Between a robot's forearm tube and the reducer that rolls it, we need a connecting piece, since their screw circles do not match. 300 a year.

Zero is the reducer's output face; positive runs toward the tube.
- Output: Ø100, twelve M5 threads on Ø68, 11 mm deep, and a 4 mm dowel at radius 34, midway between two threads.
- The reducer's fixed case, Ø122, ends at −4.
- All this sits in a fixed bore of Ø143 that ends at +6.
- Tube: its face is at +7. It has a centring bore of Ø86, 5 mm deep, with Ø80 behind it, and twelve M6 screws on Ø120 that come from the tube's side through a 10 mm flange. A slot in the flange takes a 4 mm dowel at radius 60, midway between two screws.
- A cable sleeve is pressed into the centre, Ø30.

The joint bends with up to 420 N m (estimated) and twists with 98 N m. It must run true, as it sets the tool's position.

Everything on this part is round and shares one axis, so it is turned from a slug and then drilled. It forms a stepped disc, Ø138, which leaves 2.5 mm to the fixed bore.

A recess 3 mm deep slips over the output's Ø100 and centres it. The rim round it reaches back to −3 and stays 1 mm off the fixed case. On the other side a 4 mm spigot centres the tube. Dowels set only the angle: a slot for the reducer's, a reamed hole for the tube's.

The M5 heads sit on the spigot's face, inside the tube. At 420 N m the most loaded M5 sees 4×420/(12×0.068) = 2.1 kN, and the most loaded M6 1.2 kN. Both are well below a normal preload.

The rim is only 10 mm thick and the M6 threads go right through it. I choose 7075-T6 so that such short threads stand being tightened hard. Steel would weigh nearly three times as much at the end of the elbow.

The model, in build123d:

```python
"""J4 hub, between the roll axis's reducer and the forearm tube. Z runs against the brief, away from the tube: the output's face is at z = -155, the tube's at z = -162."""

import math
from dataclasses import dataclass
from build123d import *

CUT = Mode.SUBTRACT


def polar(radius, angle, centre=(0, 0)):
    return centre[0] + radius * math.cos(math.radians(angle)), centre[1] + radius * math.sin(math.radians(angle))


def ring(pcd, count, start=0, centre=(0, 0)):
    return [polar(pcd / 2, start + 360 * k / count, centre) for k in range(count)]


def point(axis, level, spot=(0, 0)):
    """A spot is (y, z) across X, (x, z) across Y and (x, y) across Z; its level is measured along that axis."""
    return Vector({"X": (level, *spot), "Y": (spot[0], level, spot[1]), "Z": (*spot, level)}[axis[-1]])


def frame(origin, z, x):
    return Location(Plane(origin, x_dir=x, z_dir=z))


def where(place, spot):
    return (place * Pos(spot)).position


def heading(place, way):
    return where(place, way) - place.position


J2_AT = (-185, 520)  # shoulder axis: x, z
UPPER_ARM = 618
ELBOW_RISE = 170
LEAN = 31
FLOOR = Rot(0, 0, 90)
PIVOT = FLOOR * Pos(point("Y", 0, J2_AT))
ARM = PIVOT * Rot(0, LEAN, 0)
ELBOW = Pos(where(ARM, (0, 0, UPPER_ARM))) * FLOOR
ALONG_X = frame((0, 0, 0), (1, 0, 0), (0, 1, 0))
J4 = ELBOW * Pos(0, 0, ELBOW_RISE) * ALONG_X
LEAD_IN = 0.5
PLAY = 0.04
PITCH = {3: 0.5, 4: 0.7, 5: 0.8, 6: 1, 8: 1.25, 10: 1.5, 12: 1.75}  # ISO 261
CLEARANCE = {3: 3.4, 4: 4.5, 5: 5.5, 6: 6.6, 8: 9, 10: 11, 12: 13.5}  # ISO 273
COUNTERBORE = {3: 6, 4: 8, 5: 10, 8: 15}  # DIN 974
DRILL_POINT = 140
SPIGOT = 4
J4_SEAT = -123
J4_OUTPUT = 100
J4_FACE = J4_SEAT - 32
J4_HUB, J4_HUB_BACK, J4_HUB_BORE = 138, J4_FACE + 3, 30
TUBE_FLANGE = 10
TUBE_ROOT = -162
TUBE_SEAT = 86


@dataclass
class Screws:
    """A pattern of screws. The threads start at a level of the frame's axis; its sign says on which side the heads are, a grip away."""

    name: str
    d: int
    length: float
    grip: float
    place: Location
    axis: str
    level: float
    spots: list
    kind: str = "ISO4762"

    @property
    def pitch(self):
        return 1 if self.kind in ("DIN908", "pipe") else PITCH[self.d]

    @property
    def thread(self):
        return math.ceil(self.length - self.grip + 1.5 * self.pitch)

    @property
    def drilled(self):
        return self.thread + 2 * self.pitch

    @property
    def counterbore(self):
        return COUNTERBORE[self.d]

    @property
    def out(self):
        return heading(self.place, point(self.axis, 1 if self.axis[0] == "+" else -1))

    @property
    def names(self):
        return [f"{self.name}-{k + 1}" for k in range(len(self.spots))]

    def mouths(self, piece=FLOOR):
        return [piece.inverse() * Location(Plane(where(self.place, point(self.axis, self.level, s)), z_dir=self.out)) for s in self.spots]


def dowels(name, d, length, *pattern):
    """Pins that clock a joint. Half of each stands out of its face."""
    return Screws(name, d, length, length / 2, *pattern, "ISO8734")


J4_HUB_SCREWS = Screws("J4 hub screw", 5, 20, J4_FACE - TUBE_ROOT + SPIGOT, J4, "-Z", J4_FACE, ring(68, 12))
TUBE_SCREWS = Screws("Tube root screw", 6, 20, TUBE_FLANGE, J4, "-Z", TUBE_ROOT, ring(120, 12, 15))
DOWEL_SLOT = 0.02, 1  # width and length of a slot beyond the size of its dowel
J4_DOWEL = dowels("J4 dowel", 4, 10, J4, "-Z", J4_FACE, [polar(34, 15)])
TUBE_DOWEL = dowels("Tube root dowel", 4, 10, J4, "-Z", TUBE_ROOT, [(-60, 0)])
J4_HUB_SECTION = [
    (J4_HUB_BORE / 2, TUBE_ROOT - SPIGOT, -LEAD_IN), ((TUBE_SEAT - PLAY) / 2, TUBE_ROOT - SPIGOT, -LEAD_IN), ((TUBE_SEAT - PLAY) / 2, TUBE_ROOT), (J4_HUB / 2, TUBE_ROOT, -LEAD_IN), (J4_HUB / 2, J4_HUB_BACK, -LEAD_IN),
    (J4_OUTPUT / 2, J4_HUB_BACK, -LEAD_IN), (J4_OUTPUT / 2, J4_FACE), (J4_HUB_BORE / 2, J4_FACE)]
PLANES = {"X": Plane.YZ, "Y": Plane.XZ, "Z": Plane.XY}


def outline(points):
    """A polygon; a third number rounds that corner, or chamfers it if negative."""
    with BuildSketch() as sketch:
        Polygon(*[p[:2] for p in points], align=None)
        for x, y, size in (p for p in points if len(p) > 2 and p[2]):
            corner = sketch.vertices().sort_by_distance((x, y, 0))[0]
            if size > 0:
                fillet(corner, size)
            else:
                chamfer(corner, -size)
    return sketch.sketch


def slot(width, start, end):
    with BuildSketch() as sketch:
        SlotCenterPoint(((start[0] + end[0]) / 2, (start[1] + end[1]) / 2), end, width)
    return sketch.sketch


def laid(sketch, axis, level):
    return Pos(point(axis, level)) * PLANES[axis].location * sketch


def prism(sketch, axis, start, end, mode=Mode.ADD):
    extrude(laid(sketch, axis, start), amount=abs(end - start), dir=point(axis, math.copysign(1, end - start)), mode=mode)


def turned(section, axis="Z", centre=(0, 0), mode=Mode.ADD):
    """Revolves a section of (radius, level) about an axis."""
    origin, along = point(axis, 0, centre), point(axis, 1)
    radial = point(axis, 0, (0, -1) if axis == "X" else (1, 0))
    revolve(Plane(origin, x_dir=radial, z_dir=radial.cross(along)) * outline(section), Axis(origin, along), mode=mode)


def holes(section, places):
    with BuildPart() as tool:
        turned(section)
    add([place * tool.part for place in places], mode=CUT)


def drill_point(d):
    return d / 2 / math.tan(math.radians(DRILL_POINT / 2))


def tapped(screws, piece=FLOOR, through=None):
    """The threads for a pattern of screws, in a piece that lies at that place: blind, or through a wall of that thickness."""
    r, core = screws.d / 2, (screws.d - screws.pitch) / 2
    floor = [(r, -through), (0, -through)] if through else [(r, -screws.thread), (core, -screws.thread), (core, -screws.drilled), (0, -screws.drilled - drill_point(2 * core))]
    holes([(0, 0), (r, 0), *floor], screws.mouths(piece))


def cleared(screws, piece=FLOOR, counterbore=None):
    """Their clearance holes, with a counterbore (diameter, height) above the grip."""
    r = CLEARANCE[screws.d] / 2
    top = [(counterbore[0] / 2, screws.grip), (counterbore[0] / 2, screws.grip + counterbore[1]), (0, screws.grip + counterbore[1])] if counterbore else [(0, screws.grip)]
    holes([(0, 0), (r, 0), (r, screws.grip), *top], screws.mouths(piece))


def reamed_section(d, mouth, floor):
    r, on = (d - 0.2) / 2, math.copysign(1, floor - mouth)
    return [(0, mouth), (d / 2, mouth), (d / 2, floor), (r, floor), (r, floor + on), (0, floor + on * (1 + drill_point(2 * r)))]


def dowelled(pins, piece=FLOOR):
    """The reamed holes that a pattern of dowels is pressed into."""
    holes(reamed_section(pins.d, 0, -pins.grip - 1), pins.mouths(piece))


def dowel_slot(pins, centre=(0, 0), cutter=0):
    """Beside a pilot or a first dowel, a dowel stands in a radial slot and sets only the angle."""
    x, y = spot = pins.spots[-1]
    return slot(pins.d + DOWEL_SLOT[0] - cutter, *ring(DOWEL_SLOT[1], 2, math.degrees(math.atan2(y - centre[1], x - centre[0])), spot))


def slotted(pins, centre=(0, 0), through=None):
    depth = through or pins.grip + 1
    prism(dowel_slot(pins, centre), pins.axis[1], pins.level, pins.level + (depth if pins.axis[0] == "+" else -depth), CUT)


with BuildPart() as hub:
    turned(J4_HUB_SECTION)
    cleared(J4_HUB_SCREWS, J4)
    tapped(TUBE_SCREWS, J4, J4_HUB_BACK - TUBE_ROOT)
    slotted(J4_DOWEL, through=J4_HUB_SCREWS.grip)
    dowelled(TUBE_DOWEL, J4)

result = hub.part
```
